This part is the anode tray of the left flow cell in a robot fish's bending tail. It also forms half of the tail's stiffer core.

Datum: middle of the tail's root, x aft, y up.

The outer tail half has a recess for the tray, from the tail's mid-plane to the cell seam 3.88 mm outward. The recess runs 2 mm outside these channel corners: 4,-26.5; 63,-21.5; 128,-21.5; 128,20.5; 73.5,20.5; 4,26.5 (radii 2,52,3,3,52,2). The outer half has ribs 5 mm wide to bond to: along y=±8 from x=14.5 to 83, meeting at 92,0, then straight aft. Pleat hollows 2 mm wide, every 5.8 mm from x=16.4 to 80.2, open at the seam and cut the two ribs at y=±8 into posts 3.8 mm long.

At the seam lies a 0.13 mm membrane with a 0.1 mm fabric edge, both 1.5 mm wider than the channels. The tray holds 2 mm of electrolyte with felt, over a 0.1 mm liner. A 0.25 mm wire leaves forward at y=-8. A 0.3 mm mesh, 0.5 mm wider than the channels, is shared with the opposite tray at the mid-plane.

The tail bends 35° each way at up to 0.5 bar. Three needed yearly.

The tray must bend with the tail yet take the cell's pressure, so it is cast in Shore 20A silicone and leaves the stretch resistance to the mesh.

It fills the recess: 3.88 mm deep, with a 2 mm rim round the channels. The pocket is 2.23 mm deep, which is membrane, electrolyte and liner together. Behind it stays a 1.5 mm back. A 0.15 mm relief in that back takes half the mesh, so the rims of both trays can meet.

A step 1.5 mm wide and 0.23 mm deep seats the membrane and its fabric edge. The ribs stand full height through the pocket. Above the step 2 mm of their width remains, and this bonds silicone to silicone with the outer half. Under the pleats it meets only the posts, about two thirds of its length there.

The wire leaves through a 0.35 mm slot with a crank in the rim. The bend takes a pull on the wire before it reaches the felt, and adhesive fills the slot.

The model, in CadQuery:

```python
"""Tail inner skin left. The anode tray; the two lie back to back round the mesh as the stiffer centre of the tail. Its rim and ribs are bonded to the chamber's.
x and y are measured from the middle of the tail's root; z=0 is the cell seam, 3.88 mm outward of the tail's mid-plane, and z points outward."""

from math import tan
import cadquery as cq

LEFT, RIGHT = 1, -1
SIDES = (LEFT, RIGHT)
ANODE_SPACE = 2
FELT, MEMBRANE, BORDER, LINER = 1, 0.13, 0.1, 0.1
LEDGE = 1.5  # the membrane's seat round the pocket
ANODE_DEPTH = MEMBRANE + ANODE_SPACE + LINER
WIRE, WIRE_BEND, WIRE_TAIL = 0.25, 1.2, 3
WIRE_WAY, WIRE_GRIP = 0.35, 2
TAIL_END = 142
TAIL_POCKET = [(4, -26.5, 2), (63, -21.5, 52), (128, -21.5, 3), (128, 20.5, 3), (73.5, 20.5, 52), (4, 26.5, 2)]
TAIL_WALL, MESH, MESH_LAP = 1.5, 0.3, 0.5  # the mesh lies in the middle plane, bonded over its whole face between the trays
TAIL_SEAM = MESH / 2 + TAIL_WALL + ANODE_DEPTH
TRAY_RIM = WIRE_GRIP
TAIL_RIB, TAIL_RIB_START, TAIL_FORK, TAIL_PRONG_Y = 5, 14.5, (83, 92), 8


def bend(before, corner, after, radius):
    """The points where a bend of that radius begins and ends."""
    before, corner, after = cq.Vector(*before), cq.Vector(*corner), cq.Vector(*after)
    come, go = (corner - before).normalized(), (after - corner).normalized()
    leg = radius * tan(come.getAngle(go) / 2)
    start, end = corner - come * leg, corner + go * leg
    return (start.x, start.y), (end.x, end.y)


def outline(corners, grow=0):
    """The closed line through corners (x, y, radius), moved outward by grow."""
    count = len(corners)
    points = [(x, y) for x, y, _ in corners]
    bends = [bend(points[k - 1], points[k], points[(k + 1) % count], corners[k][2]) for k in range(count)]
    line = cq.Workplane("XY").moveTo(*bends[-1][1])
    for start, end in bends:
        line = line.lineTo(*start).tangentArcPoint(end, relative=False)
    line = line.close()
    return line.offset2D(grow) if grow else line


def path(points, radius):
    """Straight runs through points, joined by bends of that radius."""
    line = cq.Workplane("XY").moveTo(*points[0])
    for before, corner, after in zip(points, points[1:], points[2:]):
        start, end = bend(before, corner, after, radius)
        line = line.lineTo(*start).tangentArcPoint(end, relative=False)
    return line.lineTo(*points[-1]).wire()


def pocket(depth, grow=0):
    """The wetted room of the cell, grown all round."""
    room = outline(TAIL_POCKET, grow).extrude(-depth)
    width = TAIL_RIB - 2 * grow
    for way in SIDES:
        prong = [(TAIL_RIB_START, way * TAIL_PRONG_Y), (TAIL_FORK[0], way * TAIL_PRONG_Y), (TAIL_FORK[1], 0)]
        room = room.cut(path(prong, TAIL_RIB).offset2D(width / 2).extrude(-depth))
    stem = (
        cq.Workplane("XY")
        .center((TAIL_FORK[1] + TAIL_END) / 2, 0)
        .slot2D(TAIL_END - TAIL_FORK[1] + width, width)
        .extrude(-depth)
    )
    return room.cut(stem)


def wire_way():
    """The cranked slot in which a collector leaves the cell; it takes the pull off the felt, and fills with adhesive as the rim is bonded."""
    y, wall, far, row = -8, TAIL_POCKET[0][0] - WIRE_GRIP / 2, 123, 18
    route = [(-WIRE_TAIL, y), (wall, y), (wall, row), (far, row)]
    return path(route, WIRE_BEND).offset2D(WIRE_WAY / 2).extrude(-MEMBRANE - FELT - WIRE)


def make_tail_mesh():
    """Polyethylene mesh that keeps the tail's centre from stretching. It is laid in the cold adhesive between the trays, which joins them through it; drawn without its holes"""
    return outline(TAIL_POCKET, MESH_LAP).extrude(MESH)


def tray_blank():
    return outline(TAIL_POCKET, TRAY_RIM).extrude(-TAIL_SEAM)


result = (
    tray_blank()
    .cut(pocket(ANODE_DEPTH))
    .cut(pocket(MEMBRANE + BORDER, LEDGE))
    .cut(wire_way())
    .cut(make_tail_mesh().translate((0, 0, -TAIL_SEAM - MESH / 2)))
)
```
